- One side of a swinging fork that holds a crossbar out in front of the shin; 40 a year.
- Datum: the pivot's centre, with x pointing away from the crossbar.
- Pivot: a spherical bearing with a 16 mm outer ring.
- Crossbar: a 16 mm tube with 2 mm wall, its centre at x −146. Each end has a slot 3.2 mm wide across it, which this part enters; it must hold the bar from turning and set the fork's width.
- An M5 screw at (17.7, 3.1) carries a stop head on the inner side and a spring's post on the outer side. The spring pulls less than 30 N.
- The frame's strut lies 3 mm inside this part.
- A hand may push the bar with 150 N, square to the arm, and one arm may have to take it all while the stop head holds.

The worst moment is at the pivot: 150 × 0.146 = 21.9 N m. A flat 3 mm strip carries it on edge. Round the bearing's bore I widen the 20 mm strip to a 24 mm eye, which leaves 4 mm each side. That section then sees about 108 MPa, against some 275 MPa yield for 6061-T6.

The whole outline is one laser cut with no bends. The bearing's seat is reamed to 15.97 mm for a press fit.

The bar's eye is also 24 mm across, with a 16.2 mm hole that leaves room for glue. Two 3 mm keys stand into the hole from opposite sides and bottom in the tube's slots. They stop the bar from turning and fix the arm's place along it, so no separate spacer is needed.

The strip carries on past the pivot as a short tail for the 5.1 mm screw hole.

CAD program (CadQuery, mm):

```python
"""Shin arm."""

import math
import cadquery as cq

SHEET = 3
M5_CLOSE = 5.1
BALL_GRIP = 0.03  # a spherical bearing's interference in its strip
SHIN_ARM_L = 146
SHIN_ARM_W = 20
EYE_R = 12
SHIN_TAIL_R, SHIN_TAIL_ANGLE = 18, 10
ARM_BALL = (8, 16, 8, 5, 13)
BAR_D, BAR_WALL, GLUE_GAP = 16, 2, 0.2
KEY_W = 3


def sin(angle):
    return math.sin(math.radians(angle))


def cos(angle):
    return math.cos(math.radians(angle))


def polar(radius, angle):
    return radius * cos(angle), radius * sin(angle)


SIDES = (1, -1)
SHIN_TAIL = polar(SHIN_TAIL_R, SHIN_TAIL_ANGLE)
SEAT_D = BAR_D + GLUE_GAP


def keyed_eye():
    """The hole for a bar's end, with two keys that bottom in its slot: they set the fork's width and keep it square."""
    keys = (
        cq.Workplane("XY")
        .pushPoints([(0, side * BAR_D / 2) for side in SIDES])
        .rect(KEY_W, 2 * BAR_WALL)
        .extrude(SHEET)
    )
    return cq.Workplane("XY").circle(SEAT_D / 2).extrude(SHEET).cut(keys)


def shin_arm_blank():
    tail = (
        cq.Workplane("XY")
        .center(SHIN_TAIL[0] / 2, SHIN_TAIL[1] / 2)
        .slot2D(SHIN_TAIL_R + SHIN_ARM_W, SHIN_ARM_W, SHIN_TAIL_ANGLE)
        .extrude(SHEET)
    )
    eyes = cq.Workplane("XY").pushPoints([(0, 0), (-SHIN_ARM_L, 0)]).circle(EYE_R).extrude(SHEET)
    return (
        cq.Workplane("XY")
        .center(-SHIN_ARM_L / 2, 0)
        .rect(SHIN_ARM_L, SHIN_ARM_W)
        .extrude(SHEET)
        .union(eyes)
        .union(tail)
        .cut(keyed_eye().translate((-SHIN_ARM_L, 0, 0)))
    )


SHIN_ARM_HOLES = [((0, 0), ARM_BALL[1] - BALL_GRIP), (SHIN_TAIL, M5_CLOSE)]

plate = shin_arm_blank()
for mouth, d in SHIN_ARM_HOLES:
    plate = plate.faces(">Z").workplane(origin=(0, 0, SHEET)).pushPoints([mouth]).hole(d)

result = plate
```
